Twenty carts a year need an upright between the folding joint of the tiller and its handlebar. All heights are measured along the stem from the fold's axis.

- At the bottom it sits on an aluminium foot with a 38 mm shoulder at 84 mm. Above that a 25.6 mm spigot rises to 134 mm. One M6 screw crosses both at 106 mm, parallel to the fold's axis.
- The handlebar, a 22 mm aluminium tube, crosses it at 415 mm, also parallel to the fold's axis, and is welded on.
- A plastic housing encloses the joint. Its neck, 42 mm across outside, needs walls of at least 3 mm and begins at 365 mm, and its roof is 30 mm above the handlebar's middle.
- The operator may push or pull with 300 N.
- It is in plain sight and handled daily.

The spigot calls for a bore of 26 mm, and the housing's neck leaves at most 36 mm outside. Stock tube of 32 x 3 mm in 6061-T6 fits both, welds to the aluminium handlebar and needs no coating indoors.

I saw it to 349 mm and drill it in a jig, so that both cross holes lie parallel. The 22.1 mm hole lets the handlebar pass right through, so the weld runs round it on both sides. The tube ends 18 mm above the bar's middle. That leaves 7 mm of metal over the hole and stays under the roof.

A 300 N push bends the stem by 300 x 309 mm = 93 N·m at the M6 screw. With a modulus of 1,815 mm³ that is 51 MPa. The screw's hole lies on the neutral axis for that push.

CAD program (CadQuery, mm):

```python
"""Tiller stem."""

import cadquery as cq

CLEAR = {3: 3.4, 4: 4.5, 5: 5.5, 6: 6.6, 8: 9, 10: 11, 12: 13.5}

STEM_TUBE = (32, 3)
STEM_FROM = 84
HANDLEBAR_AT = 415
HANDLEBAR_TUBE = (22, 3)
STEM_TO, STEM_SCREW = HANDLEBAR_AT + 18, STEM_FROM + 22


def through(d, z):
    """A hole right through both walls of the stem, from front to back."""
    return cq.Workplane("XZ", origin=(0, 0, z)).circle(d / 2).extrude(STEM_TUBE[0], both=True)


stem = (
    cq.Workplane("XY", origin=(0, 0, STEM_FROM))
    .circle(STEM_TUBE[0] / 2)
    .circle(STEM_TUBE[0] / 2 - STEM_TUBE[1])
    .extrude(STEM_TO - STEM_FROM)
    .cut(through(CLEAR[6], STEM_SCREW))
    .cut(through(HANDLEBAR_TUBE[0] + 0.1, HANDLEBAR_AT))
)

result = stem
```
